This wheel sits in the middle of a servo's gear train, and its difficulty is a post in the way. It turns about a fixed pin that stands in a plastic boss, ⌀3.5 and rising to z=2.0, measured in millimetres from the wheel's lower face.

It is driven by a steel pinion 6.15 from its axis: 9 teeth, module 0.3, 20°, shift +0.5, full teeth from z=-0.35 to 1.2, 11 N at stall. Ratio 32:9. It carries a hardened pinion that rests on the boss; the pinion's ⌀2.74 stub teeth run from z=2.0 to 3.7 and must take 48 mN m.

Keep clear of the housing below z=-0.2, a ⌀5.6 gear 6.15 away above z=1.4, and a large wheel overhead at z=4.05. It floats by 0.2. Speed 1,140 rpm, greased; 100,000 a year.

The teeth must be low and the pinion's seat high, with the boss between them. So the wheel is a hat: a toothed brim at the bottom, a tube over the boss and the seat in the crown.

The brim has 32 teeth with a shift of -0.5, which suits the 6.15 mm centres. It is 1.1 mm thick and lies 0.3 mm below the neighbouring gear, or 0.1 mm when the wheel has floated up. The tube is ⌀5.8 outside, which leaves 0.45 mm to that gear, and ⌀4 inside, which leaves 0.25 mm round the boss. Its wall is 0.9 mm.

The crown starts at z = 2.2, so the pinion touches the boss and the wheel never does. The ⌀2.7 seat is then 1.5 mm long, and the stub teeth press into it by 0.04 mm.

At 11 N on the teeth aluminium 7075 will do, hard anodised against wear, with the seat left bare. The blank is turned and reamed from its open side in one chucking, so bore and seat share an axis. The teeth are then hobbed on the seat.

The model, in build123d:

```python
"""Second wheel."""

import math
from collections import namedtuple
from build123d import *

Gear = namedtuple("Gear", "module teeth shift tip_d thinning angle", defaults=[20])
FINE = 0.3
COAT = 0.027  # hard anodising makes the wheels' teeth so much thicker
WHEEL_2 = Gear(FINE, 32, -0.5, 9.9, 0.03 + COAT)
SMALL_SEAT_D = 2.7
END_PLAY = 0.2
WHEEL_2_Z, WHEEL_2_T, HAT_D, HAT_BORE = 18.7, 1.1, 5.8, 4
PINION_2_Z = 20.7
STUB_2_L = 1.7
ON_BASE = (Align.CENTER, Align.CENTER, Align.MIN)


def polar(r, degrees):
    return r * math.cos(math.radians(degrees)), r * math.sin(math.radians(degrees))


def root_d(gear):
    return gear.module * (gear.teeth + 2 * gear.shift - 2.5)


def flank(gear, inner_d):
    """Radius and half angle of a tooth at five points of its involute."""
    alpha, pitch_d = math.radians(gear.angle), gear.module * gear.teeth
    base_d = pitch_d * math.cos(alpha)
    half = (math.pi / 2 + 2 * gear.shift * math.tan(alpha)) / gear.teeth - gear.thinning / pitch_d + math.tan(alpha) - alpha
    start, end = (math.sqrt((max(d, base_d) / base_d) ** 2 - 1) for d in (inner_d, gear.tip_d))
    rolls = [math.sqrt(start ** 2 + (end ** 2 - start ** 2) * k / 4) for k in range(5)]
    return [(base_d / 2 * math.hypot(1, t), math.degrees(half - t + math.atan(t))) for t in rolls]


def toothed(gear, inner_d=None):
    """The outline of a gear, with a tooth on +x."""
    inner_d, pitch = inner_d or root_d(gear), 360 / gear.teeth
    points, edges = flank(gear, inner_d), []
    (foot_r, foot), (tip_r, tip), root_r = points[0], points[-1], inner_d / 2
    for a in (k * pitch for k in range(gear.teeth)):
        for side in (-1, 1):
            edges.append(Edge.make_three_point_arc(*(polar(r, a + side * half) for r, half in points[::2])))
            if foot_r > root_r + 1e-6:
                edges.append(Edge.make_line(polar(root_r, a + side * foot), polar(foot_r, a + side * foot)))
        edges.append(Edge.make_three_point_arc(*(polar(tip_r, a + t) for t in (-tip, 0, tip))))
        edges.append(Edge.make_three_point_arc(*(polar(root_r, a + t) for t in (foot, pitch / 2, pitch - foot))))
    face = Face(Wire(edges))
    return face if face.normal_at().Z > 0 else -face


height = PINION_2_Z - WHEEL_2_Z + STUB_2_L
with BuildPart() as wheel:
    extrude(toothed(WHEEL_2), WHEEL_2_T)
    Cylinder(HAT_D / 2, height, align=ON_BASE)
    Cylinder(HAT_BORE / 2, height - STUB_2_L + END_PLAY, align=ON_BASE, mode=Mode.SUBTRACT)
    Cylinder(SMALL_SEAT_D / 2, height, align=ON_BASE, mode=Mode.SUBTRACT)

result = wheel.part
```
